To choose a load, the user pushes a pin through one weight plate and the lifting stem behind its front face. Take that face as zero. The plate is 90 mm deep with a 10 mm cross hole. The stem is 22 mm round, its axis at 45 mm, in a 25 mm hole in the plate, and its own cross holes are 12 mm.

In front of the face come a ring magnet, 3 mm thick with an 8.2 mm bore, and then a knob with an M8 thread up to 17 mm deep. The pin carries as many as 22 plates, 96 kg together. It gets pushed in and pulled out all day, often by feel, and must not stick out at the back. One per machine, 300 a year.

The pin works as a short beam: the plate hangs on it at both sides of its 25 mm hole, and the stem lifts in between. For 96 kg, or 942 N, taken at the middle of that span, the moment is 942 × 25 / 4 = 5.9 N·m. In an 8 mm bar that is 117 MPa, comfortable for C45. Shear across two sections is about 9 MPa.

Eight millimetres also passes the magnet's bore and leaves 2 mm of play in the plate's hole, so it goes in by feel. A 1 mm chamfer at the tip helps.

The bar is 97 mm long: 80 in the plate, 3 through the magnet and 14 of M8 thread in the knob. At 80 mm it reaches 24 mm past the stem, for a sound hold at the far side, and ends 10 mm short of the plate's back. It is one diameter throughout, so it only needs chamfering and threading, then zinc plating.

The part in OpenSCAD (millimetres):

```openscad
// Selector pin. Z = 0 is its tip, 80 mm behind the plate's front face; Z runs forward to the knob.

$fn = 96;

SELECT_D = 8;
SELECT_IN = 80;
SELECT_THREAD = 14;
MAGNET_T = 3;

CHAMFER = 1;
SELECT_L = SELECT_IN + MAGNET_T + SELECT_THREAD;

rotate_extrude()
    polygon([
        [0, 0],
        [SELECT_D / 2 - CHAMFER, 0],
        [SELECT_D / 2, CHAMFER],
        [SELECT_D / 2, SELECT_L - CHAMFER],
        [SELECT_D / 2 - CHAMFER, SELECT_L],
        [0, SELECT_L]
    ]);
```
